- Job: props the plastic cover of a mannequin's base from inside, so that a person can step on it, and holds the cover down.
- Above: the flat underside of the cover, 4.6 mm ABS. No screw or mark may show on top.
- Below: a 10 mm steel plate, 63.4 mm under the cover, with a 5.5 mm hole on each post's axis. It can be reached from underneath.
- Load: 800 N straight down, in the worst case all on one post.
- Room: other parts come to within 13.5 mm of the axis.
- The cover must come off again for service, with its props still on it.
- Indoors, dry. 600 a year.

The cover has to lift off with its props, so each post is bonded to the cover and screwed to the plate. That suggests ABS, the same plastic as the cover, which bonds well to it.

A plain rod is enough, sawn to 63.4 mm. At 20 mm diameter it stays clear of the parts 13.5 mm from its axis. Beside the screw hole, 800 N gives 800/295 = 2.7 MPa, which is little for ABS. The size is there for the cover's sake: it spreads the foot's load over 314 mm² of thin sheet.

The lower end has an M5 thread 18 mm deep. A 25 mm screw through the 10 mm plate has 15 mm in the plastic, three diameters, and doesn't reach the bottom. The top end stays plain for the adhesive.

The part in CadQuery (millimetres):

```python
"""Cover post."""

import cadquery as cq

PITCH = {3: 0.5, 4: 0.7, 5: 0.8, 6: 1, 8: 1.25, 12: 1.75}
COVER_Z = 80
COVER_H = 80
COVER_WALL = 4.6
CASTOR_H = 82
BASE_T = 10
FLOOR_Z = CASTOR_H + BASE_T
COVER_POST_D = 20


def turned(*profile):
    """A solid of revolution about z, from its half section (r, z)."""
    return cq.Workplane("XZ").polyline(profile).close().revolve(360, (0, 0, 0), (0, 1, 0))


def tapped(d, depth):
    """A blind tapped hole below z = 0, with the drill's run-out and point."""
    core, end = (d - PITCH[d]) / 2, depth + 3 * PITCH[d]
    return turned((0, 1), (d / 2, 1), (d / 2, -depth), (core, -depth), (core, -end), (0, -end - 0.6 * core))


d = COVER_POST_D
length = COVER_Z + COVER_H - COVER_WALL - FLOOR_Z

result = (
    cq.Workplane("XY")
    .circle(d / 2)
    .extrude(length)
    .cut(tapped(5, 18).rotate((0, 0, 0), (1, 0, 0), 180))
)
```
